Each aileron of a small airplane is turned by a lever standing on its top face, two to an airplane and 6,000 a year. With the hinge line on the top face as datum, hinge tape covers the first 9 mm behind it, a slot 1.5 wide goes through the 5 mm foam, and the rod's ball must sit directly above the hinge so that its lever is alike up and down; the ball is 6.4 wide and is clamped to the lever's outboard side by an M2 screw. The slot lies in line with the rod, which runs aft and outboard, 26° from square to the hinge; it reaches from 13 to 25 mm, measured along it from the point beside the ball. A carbon rib, 1 thick, 4 high and 100 long, is glued into the foam's underside along the slot's outboard side, open to the slot, with its upper edge 1 mm below the top face. The servo arm has a 24 mm radius and turns 42° each way for at least 30° of aileron, and a stalled servo pushes with about 20 N along the rod.

The hole stands 25 mm above the foam, close to the arm's 24, so the aileron turns about as far as the servo. A second hole 5 mm lower gives more throw.

The lever leans forward from its foot to put the ball over the hinge from either hole. The foot starts at 10.5 mm along the slot's line, and its nearest corner is 9.9 mm behind the hinge, clear of the tape. Its pad, 16.5 x 5.8 mm, steadies the lever on soft foam, and a 3.8 mm deep tongue is glued into the slot and to the carbon rib.

The foam can't hold the lever alone: 20 N on 25 mm would load the pad's ends with 1.9 MPa, and foamed polypropylene of 40 kg/m3 yields at about 0.2 MPa. The rib takes the moment through 12 x 2.8 mm of glue, with about 8 MPa of shear at its corners. That is much for glue on nylon, so roughen both faces, and pull a glued-up horn with 20 N at its upper hole before the first lot.

At 20 N the tongue's 12 x 1.5 section sees 14 MPa from the 25 mm lever. The ball's centre is 3.95 mm to one side, which also twists the tongue, with about 9 MPa of shear. PA6-GF30 carries both easily. Plain sheet could not form the pad in one piece, so the horn is injection moulded, with the mould parted in its middle plane.

The part in CadQuery (millimetres):

```python
"""Aileron horn. x runs aft along the slot from the holes, y up from the foam's top face; z = 0 is the middle plane."""

import cadquery as cq

LINK_HOLE = 2.15
HORN_THICK, HORN_FOOT, HORN_FLANGE, HORN_PAD, HORN_TIP_D = 1.5, (10.5, 27), 5.8, 1.2, 6     # side view
TONGUE = (13, 25)
TONGUE_DEEP = 3.8
HORN_HOLE_PITCH = 5
AILERON_HORN = 25


def profile(corners, thick):
    """A plate about z = 0 from corners (u, v) or (u, v, radius)."""
    plate = cq.Workplane("XY").polyline([c[:2] for c in corners]).close().extrude(thick / 2, both=True)
    for u, v, radius in (c for c in corners if len(c) > 2):
        plate = plate.edges("|Z").edges(cq.selectors.NearestToPointSelector((u, v, 0))).fillet(radius)
    return plate


high = AILERON_HORN

(toe, heel), tip = HORN_FOOT, HORN_TIP_D / 2
horn = profile([(toe, 0), (TONGUE[0], 0), (TONGUE[0], -TONGUE_DEEP, 0.8), (TONGUE[1], -TONGUE_DEEP, 0.8), (TONGUE[1], 0), (heel, 0), (heel, HORN_PAD),
                (heel - 4, HORN_PAD + 3, 5), (tip - 1, high + tip, tip), (-tip, high + tip, tip - 0.2), (-tip, high - HORN_HOLE_PITCH - 2, 4), (toe, HORN_PAD + 2, 2)],
               HORN_THICK)
holes = (
    cq.Workplane("XY")
    .pushPoints([(0, high), (0, high - HORN_HOLE_PITCH)])
    .circle(LINK_HOLE / 2)
    .extrude(HORN_THICK, both=True)
)
pad = cq.Workplane("XY", origin=(toe, 0, 0)).box(heel - toe, HORN_PAD, HORN_FLANGE, centered=(False, False, True))

result = horn.cut(holes).union(pad)
```
